A servo motor drives a robot's elbow through a toothed belt. Design the pulley for the motor's shaft. Distances are from the motor's flange, along the shaft.

- Shaft: 14 mm across, ending at 30 mm. Its key is 5 mm wide, stands 2 mm proud and runs from 7 to 29 mm.
- Belt: HTD, 5 mm pitch, 12 mm wide, 600 mm long, centred at 22 mm.
- The driven pulley has 36 teeth and must turn 1.2 times slower. Its only flange is on the side away from the motor.
- The motor stands on a plate 7 mm thick with a 50 mm bore round the shaft.
- Torque: about 2.3 N m at peak, in both directions. Speed: up to 5,050 rpm.
- It must not creep along the shaft, and must come off for a motor change.
- Dry and enclosed. 300 pieces a year.

A driven pulley of 36 teeth and a step of 1.2 give 30 teeth here. Their pitch radius is 30 × 5 / 2π = 23.9 mm, so the peak belt pull is only 2.3 / 0.0239 ≈ 96 N. Aluminium 6061-T6 is enough, and it keeps the inertia low. The blank is turned, the grooves are milled, the keyway is broached, and the part is anodised.

The toothed face is 14 mm wide for the 12 mm belt. One flange, on the motor's side, is enough, because the other pulley guards the opposite edge. The belt also slips on from the open end.

A 27 mm hub reaches back toward the motor, 1 mm into the plate's 50 mm bore. The whole pulley is 23 mm long.

The key carries the torque: 2.3 / 0.007 ≈ 330 N. An M4 set screw in the hub, a quarter turn from the key, stops it creeping along the shaft.

The part in FreeCAD (millimetres):

```python
"""J3 motor pulley. z = 0 is its open end, 29 mm from the motor's flange, and z rises toward the motor."""

import math
import FreeCAD as App
import Part
from FreeCAD import Vector

CENTRE = Vector(0, 0, 0)
LEAD = 0.5  # lead-in chamfer of seats and spigots


def polar(radius, angle, centre=CENTRE):
    return centre + Vector(radius * math.cos(math.radians(angle)), radius * math.sin(math.radians(angle)), 0)


def turned(profile):
    """A body of revolution about z, from corners (radius, z)."""
    corners = [Vector(r, 0, z) for r, z in profile]
    return Part.Face(Part.makePolygon(corners + corners[:1])).revolve(CENTRE, Vector(0, 0, 1), 360)


# The motor's shaft
shaft = 14
key = (5, 2)  # width, height above the shaft; DIN 6885

# An HTD pulley's groove
depth = 2.16
root = 1.6  # radius of the groove's bottom
flank = 6  # degrees
tip_radius = 0.48  # radius at its mouth
pitch_line = 0.57  # over the tips

TOPPING = 0.2  # the mill takes this off the turned blank with the grooves
RIM = 1.5
HUB_L = 7.5

pitch = 5
teeth = 30
width = 14  # of the teeth
hub = 27
set_screw = 4
set_screw_z = width + RIM + HUB_L / 2
tip = round(teeth * pitch / math.tau - pitch_line, 2)
top = width + RIM + HUB_L


def bend(centre, radius, start, end):
    """Start, middle and end of an arc."""
    return [polar(radius, a, centre) for a in (start, (start + end) / 2, end)]


def groove(angle):
    """One groove as an outline: the rounding of a tip, the hollow, and the next tip's rounding."""
    bottom, crest = tip - depth + root, tip - tip_radius
    half = flank + math.degrees(math.asin((root + tip_radius - bottom * math.sin(math.radians(flank))) / crest))
    land = 180 / teeth  # the flat top of a tooth is square to this direction
    return [
        bend(polar(crest, angle - half), tip_radius, angle - land, angle + 90 - flank),
        bend(polar(bottom, angle), root, angle + 270 - flank, angle + 90 + flank),
        bend(polar(crest, angle + half), tip_radius, angle - 90 + flank, angle + land),
    ]


def cut_teeth(blank):
    bends = [b for tooth in range(teeth) for b in groove(360 * tooth / teeth)]
    edges = []
    for b, following in zip(bends, bends[1:] + bends[:1]):
        edges.append(Part.Arc(*b).toShape())
        edges.append(Part.LineSegment(b[2], following[0]).toShape())
    toothed = Part.Face(Part.Wire(edges)).extrude(Vector(0, 0, width))
    return blank.cut(Part.makeCylinder(tip + 1, width).cut(toothed))


def motor_pulley_blank():
    rim, r = tip + TOPPING, shaft / 2
    outside = [
        (rim - LEAD, 0),
        (rim, LEAD),
        (rim, width),
        (rim + 2.3, width),
        (rim + 2.3, width + RIM),
        (hub / 2, width + RIM),
        (hub / 2, top - LEAD),
        (hub / 2 - LEAD, top),
    ]
    inside = [(r + 0.3, 0), (r, 0.3), (r, top - 0.3), (r + 0.3, top)]
    return turned(outside + inside[::-1])


pulley = cut_teeth(motor_pulley_blank())
keyway = Part.makeBox(shaft / 2 + key[1] + 0.2, key[0], top, Vector(0, -key[0] / 2, 0))
thread = Part.makeCylinder(set_screw / 2, hub / 2 + 1, Vector(0, 0, set_screw_z), Vector(0, 1, 0))
pulley = pulley.cut(keyway).cut(thread)

result = pulley.removeSplitter()
Part.show(result)
```
